When a screw-driven leg overruns its lower end, something must catch the ball nut before steel meets steel, with the motor pushing up to 1,800 N. The nut's flange comes down on a steel retainer with a recess 20 mm wide and 1 mm deep round a 14 mm hole; at the end of normal travel it still stands 7 mm above the retainer's top face, a switch stops the drive 1 mm later, and the flange has screw recesses that begin 10.5 mm from the axis. A 12 mm screw turns through the middle with a film of grease, and 180 pieces a year are wanted.

The stop has to stay clear of the switch, yet leave enough depth to squeeze. A ring 5 mm long, 1 mm of it in the recess, stands 4 mm proud: the nut touches it 3 mm after normal travel ends, 2 mm after the switch.

Outside it measures 19.9 mm, to drop into the recess and bear on the flange inside the screw recesses. The 14 mm bore leaves 1 mm round the turning screw.

That gives π/4 × (19.9² − 14²) = 157 mm², so 1,800 N presses with 11.5 MPa. Soft rubber would flatten until the steel met. Polyurethane of 95 Shore A should give about 1.4 mm of the 4 mm, an estimate to be tested, and it stands grease.

At 180 a year a mould isn't worth its price; the ring is turned from rod and glued into its recess.

The part in FreeCAD (millimetres):

```python
"""Lower buffer. Its underside lies on z = 0, the floor of the recess, 1 mm below the retainer's top face."""

import FreeCAD as App
import Part
from FreeCAD import Vector
import math

EDGE = 0.3
LOWER_BUFFER = (14, 20, 5)


def contour(section):
    """The corners (r, z) of a half section that is given as (diameter, z) or (diameter, z, chamfer)."""
    points = [(c[0] / 2, c[1]) for c in section]
    result = []
    for k, corner in enumerate(section):
        here = points[k]
        if len(corner) == 2:
            result.append(here)
            continue
        for other in (points[k - 1], points[(k + 1) % len(points)]):
            share = corner[2] / math.dist(here, other)
            result.append(tuple(a + (b - a) * share for a, b in zip(here, other)))
    return result


def half_section(section):
    """The face that is revolved about z."""
    points = [Vector(r, 0, z) for r, z in contour(section)]
    return Part.Face(Part.makePolygon(points + points[:1]))


def ring_section(bore, outside, height, edge=EDGE, z=0):
    return [(bore, z, edge), (outside, z, edge), (outside, z + height, edge), (bore, z + height, edge)]


LOWER_BUFFER_RING = ring_section(LOWER_BUFFER[0], LOWER_BUFFER[1] - 0.1, LOWER_BUFFER[2])

buffer = half_section(LOWER_BUFFER_RING).revolve(Vector(0, 0, 0), Vector(0, 0, 1), 360)

result = buffer
Part.show(result)
```
